This is the left flank of a small patrol car's weatherproof shell, with both wheel openings. Positions are in mm from the floor midway between the axles: x forward, y left, z up.

- The outer surface is supplied as data.
- It reaches from x -520 to x 592, and down to z 95. The top edge butts against the rear window from z 638 at x -430 to z 748 at x -205, then follows the side window down to z 479 and up again to z 554 at the nose.
- Tail panel, nose panel and side window lap behind its edges.
- Tyres: 330 diameter, centres at x ±390, z 165, moving 25 up and down. At full lock the front one swings out to y 375.
- Sensor, 22 diameter, at x 185, z 178. Lamp, 12 diameter, at x -460, z 441. A 3 mm lamp lead drops in at x 528, y 272.
- Outdoor use; 50 a year.

At 50 a year a panel over a metre long can't pay for an injection mould, so I form it from ASA sheet, which stands sun and rain, over one routed tool. The sheet thins to about 4.2 mm.

Both end seams come before the body turns round to nose and tail. Every face can therefore be seen from the side, and the panel leaves its tool in one straight pull. Edges and openings are routed afterwards.

The rear wheel opening has a radius of 190 mm. The front one has 203 and is centred 35 mm ahead of the axle; the steered tyre comes out through it. The sensor and lamp holes are 0.4 mm over size, and the lamp lead has an 8 mm hole. The edges stay plain: the neighbouring panels lap behind them, or butt against them under a strap, so no flange has to be formed.

The model, in CadQuery:

```python
"""Side panel left."""

import math
import cadquery as cq

WATERLINES = [
    (60, -604, (-598, 200), (-592, 340), (-520, 354), (-250, 354), (130, 354), (170, 334), (190, 338), (205, 344), (240, 350), (440, 350), (655, 342), (655, 200), 664),
    (120, -604, (-598, 200), (-592, 340), (-520, 354), (-250, 354), (50, 354), (100, 318), (150, 326), (185, 338), (235, 350), (440, 350), (668, 346), (668, 200), 676),
    (180, -606, (-600, 200), (-594, 340), (-520, 354), (-270, 355), (-20, 355), (25, 306), (110, 314), (178, 332), (232, 350), (440, 350), (672, 346), (672, 200), 680),
    (240, -604, (-598, 200), (-592, 338), (-520, 354), (-300, 356), (-80, 356), (-35, 297), (80, 304), (182, 320), (240, 350), (440, 350), (660, 346), (668, 200), 678),
    (264, -568, (-563, 190), (-560, 318), (-505, 354), (-310, 356), (-102, 356), (-55, 293), (70, 300), (188, 315), (250, 350), (440, 350), (645, 346), (664, 200), 676),
    (320, -570, (-565, 180), (-552, 290), (-485, 350), (-330, 356), (-158, 356), (-105, 284), (50, 294), (200, 303), (285, 348), (440, 350), (595, 343), (645, 190), 672),
    (376, -567, (-562, 170), (-544, 272), (-472, 340), (-355, 354), (-220, 354), (-155, 276), (30, 287), (225, 292), (335, 342), (440, 348), (535, 336), (630, 170), 670),
    (404, -564, (-558, 165), (-538, 264), (-468, 330), (-370, 348), (-255, 348), (-185, 271), (20, 284), (230, 284), (345, 268), (440, 256), (530, 226), (626, 128), 668),
    (448, -560, (-552, 158), (-526, 254), (-464, 314), (-390, 334), (-305, 330), (-225, 266), (10, 278), (228, 276), (345, 260), (445, 242), (536, 205), (626, 118), 666),
    (482, -552, (-540, 140), (-504, 222), (-448, 258), (-385, 270), (-318, 270), (-235, 260), (0, 272), (220, 270), (340, 256), (445, 238), (548, 204), (632, 120), 666),
    (540, -524, (-515, 85), (-466, 158), (-418, 198), (-365, 224), (-300, 239), (-215, 250), (-10, 260), (200, 256), (325, 246), (440, 230), (552, 198), (626, 115), 656),
    (610, -514, (-505, 68), (-458, 136), (-406, 182), (-352, 210), (-288, 227), (-205, 238), (-20, 246), (170, 242), (290, 232), (398, 218), (508, 190), (576, 112), 596),
    (680, -468, (-459, 63), (-421, 124), (-376, 168), (-328, 197), (-270, 213), (-193, 224), (-35, 230), (118, 226), (215, 218), (305, 207), (410, 186), (462, 112), 476),
    (738, -400, (-393, 60), (-364, 118), (-328, 160), (-286, 186), (-240, 201), (-175, 210), (-45, 214), (65, 211), (135, 206), (200, 199), (278, 184), (326, 112), 340),
    (778, -305, (-300, 55), (-282, 108), (-256, 148), (-226, 174), (-195, 190), (-150, 198), (-55, 200), (15, 198), (55, 196), (92, 191), (138, 178), (175, 108), 186),
    (795, -225, (-222, 45), (-212, 90), (-196, 125), (-178, 150), (-155, 165), (-122, 172), (-60, 174), (-18, 173), (5, 171), (25, 165), (48, 148), (70, 90), 76),
    (795, -140, (-139, 22), (-135, 44), (-129, 62), (-120, 75), (-108, 84), (-90, 88), (-58, 88), (-35, 88), (-22, 86), (-10, 81), (0, 70), (9, 40), 11),
]
WALL = 4.2
SILL_Z = 95
REAR_ARCH, FRONT_ARCH = (-375, 170, 190), (425, 165, 203)  # x, z, radius
BELT_START, BELT_SLOPE = (-510, 0, 600), 26  # the rear window's rim
WINDOW_SILL = [(-205, 202, 748), (-107, 222, 695), (19, 239, 630), (151, 251, 561), (290, 256, 502), (404, 245, 479), (490, 219, 496), (545, 186, 526), (574, 150, 560)]
REAR_SEAM = [(-520, 312, 290), (-512, 304, 350), (-504, 288, 410), (-491, 255, 462), (-466, 186, 524), (-445, 156, 585), (-430, 148, 638)]
FRONT_SEAM = [(592, 316, 280), (570, 308, 335), (550, 270, 378), (560, 208, 404), (578, 168, 450), (582, 160, 510), (578, 148, 556)]
SCREEN_Z = 556
BRAKE_LAMP, BRAKE_LAMP_D = (-460, 298, 441), 12
SIDE_SONAR = (185, 338, 178)
SONAR_D = 22
HEADLAMP = (598, 272, 424)
HEADLAMP_FOOT = (528, 272)
HEADLAMP_LEAD = (*HEADLAMP_FOOT, HEADLAMP[2] - 20)  # goes down through this panel and the nose panel behind it


def fair(t):
    """Weights of four neighbouring points of a waterline at t, and their slopes."""
    weights = ((1 - t) ** 3, 3 * t**3 - 6 * t * t + 4, -3 * t**3 + 3 * t * t + 3 * t + 1, t**3)
    slopes = (-3 * (1 - t) ** 2, 9 * t * t - 12 * t, -9 * t * t + 6 * t + 3, 3 * t * t)
    return [w / 6 for w in weights], [s / 6 for s in slopes]


def skin_sections():
    """Three sections for each waterline: the skin's points round the body, each with its outward normal."""
    net = []
    for z, tail, *side, nose in WATERLINES:
        half = [(tail, 0, z), *((x, y, z) for x, y in side), (nose, 0, z)]
        net.append(half + [(x, -y, z) for x, y, z in half[-2:0:-1]])
    past = lambda end, before: [tuple(2 * p - q for p, q in zip(a, b)) for a, b in zip(end, before)]
    net = [past(net[0], net[1]), *net, past(net[-1], net[-2])]
    count, spans = len(net[0]), len(WATERLINES) - 1

    def point(u, v):
        i, j = int(u), min(int(v), spans - 1)
        (wu, su), (wv, sv) = fair(u - i), fair(v - j)
        mix = lambda f, g: cq.Vector(*(sum(f[a] * g[b] * net[j + b][(i + a - 1) % count][k] for a in range(4) for b in range(4)) for k in range(3)))
        return mix(wu, wv), mix(wu, sv).cross(mix(su, wv)).normalized()

    return [[point(i / 3, j / 3) for i in range(3 * count)] for j in range(3 * spans + 1)]


SECTIONS = skin_sections()


def skin(out=0.0):
    """The whole body as one solid, grown by out."""
    rows = [[p + n * out for p, n in row] for row in SECTIONS]
    rows[0] = [cq.Vector(p.x, p.y, WATERLINES[0][0] - out) for p in rows[0]]
    wires = [
        cq.Wire.assembleEdges([cq.Edge.makeSpline(row, periodic=True, parameters=list(range(len(row) + 1)))])
        for row in rows
    ]
    return cq.Workplane(obj=cq.Solid.makeLoft(wires))


def belt_z(x):
    return BELT_START[2] + (x - BELT_START[0]) * math.tan(math.radians(BELT_SLOPE))


def side_outline(depth=600):
    """The panel's outline in the side view, extruded to the left."""
    rear, front, sill = ([(x, z) for x, y, z in points] for points in (REAR_SEAM, FRONT_SEAM, WINDOW_SILL))
    rear[-1], sill[0] = ((x, belt_z(x) - 1) for x in (rear[-1][0], sill[0][0]))
    sill[-1] = (sill[-1][0] - 4, SCREEN_Z - 2)
    front[-1] = (front[-1][0] + 4, SCREEN_Z - 2)
    outline = (
        cq.Workplane("XZ")
        .moveTo(*rear[0])
        .spline(rear[1:], includeCurrent=True)
        .lineTo(*sill[0])
        .spline(sill[1:], includeCurrent=True)
        .lineTo(*front[-1])
        .spline(front[-2::-1], includeCurrent=True)
        .lineTo(front[0][0], SILL_Z)
        .lineTo(rear[0][0], SILL_Z)
        .close()
        .extrude(-depth)
    )
    for x, z, r in (REAR_ARCH, FRONT_ARCH):
        outline = outline.cut(cq.Workplane("XZ").pushPoints([(x, z - r)]).slot2D(4 * r, 2 * r, 90).extrude(-depth))
    for (x, y, z), d in ((SIDE_SONAR, SONAR_D), (BRAKE_LAMP, BRAKE_LAMP_D)):
        outline = outline.cut(cq.Workplane("XZ").pushPoints([(x, z)]).circle(d / 2 + 0.2).extrude(-depth))
    return outline


def make_side_panel_left():
    lead = cq.Workplane("XY", origin=HEADLAMP_LEAD).circle(8 / 2).extrude(-32)
    return side_outline().intersect(skin()).cut(skin(-WALL)).cut(lead)


result = make_side_panel_left()
```
